- Closes the outer long side and the rear end of a 160 l diesel tank on a vehicle.
- The tank is 710 x 340 mm outside and 700 mm high between its floor and its lid, which are both flat plates that reach past the walls.
- The inner long side and the front end exist already as one piece of 3.04 mm sheet. Its two upright edges stop 3.07 mm short of the tank's outer corners.
- A baffle stands across the tank at half its length and meets the long side from 50 to 480 mm above the floor.
- No fittings on these two sides.
- Load: a full tank of fuel, slopes of 30°, sloshing.
- All seams must be tight. 40 a year.

Two sides from one blank save a corner weld, and with it one place that could leak. I fold an L from 3.04 mm S235, 700 mm high, with an inside bend radius of 3.3 mm.

A full tank presses with 5.8 kPa at the foot. Up to 480 mm the baffle halves the long side to 355 mm; a strip of that width, held at both edges, sees about 39 MPa. On a 30° slope along the tank the lowest corner lies 0.96 m deep, which makes that 54 MPa. Above the baffle the side spans all 710 mm: a strip just over it, without the lid's help, sees 49 MPa on the level and about 91 MPa at its lower end on the slope. S235 yields at 235 MPa. That leaves room for sloshing, and 3 mm sheet is easy to weld tight.

Both upright edges stop 3.07 mm short of the tank's corners, as the other piece's do. The inner edges then meet with hardly a gap, and the corner stays open outside as a groove for the weld. Top and bottom edges are square and stand on floor and lid, where fillet welds close them. The sheet has no holes. It is laser-cut, folded once, and painted outside after welding.

CAD program (build123d, mm):

```python
"""Fuel tank wall."""

import math
from functools import cache
from build123d import *

Z = Vector(0, 0, 1)
T3 = 3.04
FOLD_RADIUS = 1.1  # inside radius over thickness
SEAM_GAP = 0.03  # each panel stands back so far from a welded seam
TANK = (710, 340, 700)


def inset(points, by):
    """A polygon with its edges moved inward: all by one size, or each (the one that starts at that point) by its own."""
    points = [Vector(*p) for p in points]
    by = by if isinstance(by, (list, tuple)) else [by] * len(points)
    pairs = list(zip(points, points[1:] + points[:1]))
    turn = math.copysign(1, sum(a.cross(b).Z for a, b in pairs))
    inward = [Z.cross(b - a).normalized() * turn for a, b in pairs]
    moved = []
    for k, p in enumerate(points):
        m, n = inward[k - 1], inward[k]
        moved.append((p.X + (by[k - 1] * n.Y - by[k] * m.Y) / m.cross(n).Z, p.Y + (by[k] * m.X - by[k - 1] * n.X) / m.cross(n).Z))
    return moved


def rod(diameter, start, end, mode=Mode.ADD):
    start, way = Vector(start), Vector(end) - Vector(start)
    add(Solid.make_cylinder(diameter / 2, way.length, Plane(start, z_dir=way)), mode=mode)


def oriented(facet, inside):
    """A facet's corners, anticlockwise as seen from outside, and its outward normal."""
    points = [Vector(p) for p in facet]
    normal = sum((a.cross(b) for a, b in zip(points, points[1:] + points[:1])), Vector()).normalized()
    return (points, normal) if normal.dot(points[0] - Vector(inside)) > 0 else (points[::-1], -normal)


def fold(facets, thickness, inside, beside=(), on=None):
    """Folds one blank. The facets are its outer faces; each is bent from the first one before it with which it shares an edge.
    Other shared edges, also those with the facets beside it, are open corner seams. Edges that lie in the panel 'on' stand on it."""
    radius, shell = FOLD_RADIUS * thickness, [oriented(f, inside) for f in (*facets, *beside)]
    edges = [list(zip(points, points[1:] + points[:1])) for points, _ in shell]
    meet = {(i, m): (j, n) for i in range(len(facets)) for m, (a, b) in enumerate(edges[i]) for j in range(len(shell)) for n, (c, d) in enumerate(edges[j])
            if i != j and (a - d).length + (b - c).length < 0.01}
    bends = [min((j, n, i, m) for (i, m), (j, n) in meet.items() if i == k) for k in range(1, len(facets))]
    bent = {edge for j, n, i, m in bends for edge in ((j, n), (i, m))}

    def angle(i, m):
        (a, b), p, q = edges[i][m], shell[i][1], shell[meet[i, m][0]][1]
        return math.atan2(p.cross(q).dot((b - a).normalized()), p.dot(q))

    def setback(i, m):
        if (i, m) in bent:
            return (radius + thickness * (angle(i, m) > 0)) * math.tan(abs(angle(i, m)) / 2)
        if (i, m) in meet:
            return thickness * math.tan(max(angle(i, m), 0) / 2) + SEAM_GAP * (1 + (meet[i, m][0] < len(facets)))
        if on and all(abs((p - on.origin).dot(on.w)) < 0.01 for p in edges[i][m]):
            return max(thickness / math.tan(math.acos(shell[i][1].dot(on.w))), 0)
        return 0

    flats = []
    for i, (points, normal) in enumerate(shell[:len(facets)]):
        plane = Plane(points[0], z_dir=normal)
        corners = inset([tuple(plane.to_local_coords(p))[:2] for p in points], [setback(i, m) for m in range(len(points))])
        flats.append([plane.from_local_coords(p) for p in corners])
    extrude(Face(Wire.make_polygon(flats[0])), thickness, dir=-shell[0][1])
    for j, n, i, m in bends:
        a, b, c, d = flats[j][n], flats[j][(n + 1) % len(flats[j])], flats[i][m], flats[i][(m + 1) % len(flats[i])]
        way, normal, turn = (b - a).normalized(), shell[j][1], angle(j, n)
        a, b = a + way * max((d - a).dot(way), 0), b + way * min((c - b).dot(way), 0)
        axis = Axis(a - normal * (radius + thickness), way) if turn > 0 else Axis(a + normal * radius, -way)
        revolve(Face(Wire.make_polygon([a, b, b - normal * thickness, a - normal * thickness])), axis, math.degrees(abs(turn)))
        extrude(Face(Wire.make_polygon(flats[i])), thickness, dir=-shell[i][1])


def tank_faces(turn):
    x, y = turn * TANK[0] / 2, turn * TANK[1] / 2
    return [[(*a, 0), (*b, 0), (*b, TANK[2]), (*a, TANK[2])] for a, b in (((-x, y), (x, y)), ((x, y), (x, -y)))]


def tank_wall(turn, *openings):
    with BuildPart() as wall:
        fold(tank_faces(turn), T3, (0, 0, 100), tank_faces(-turn))
        for diameter, (x, z) in openings:
            rod(diameter, (x, 0, z), (x, turn * TANK[1], z), Mode.SUBTRACT)
    return wall.part


@cache
def make_fuel_tank_wall():
    return tank_wall(1)


result = make_fuel_tank_wall()
```
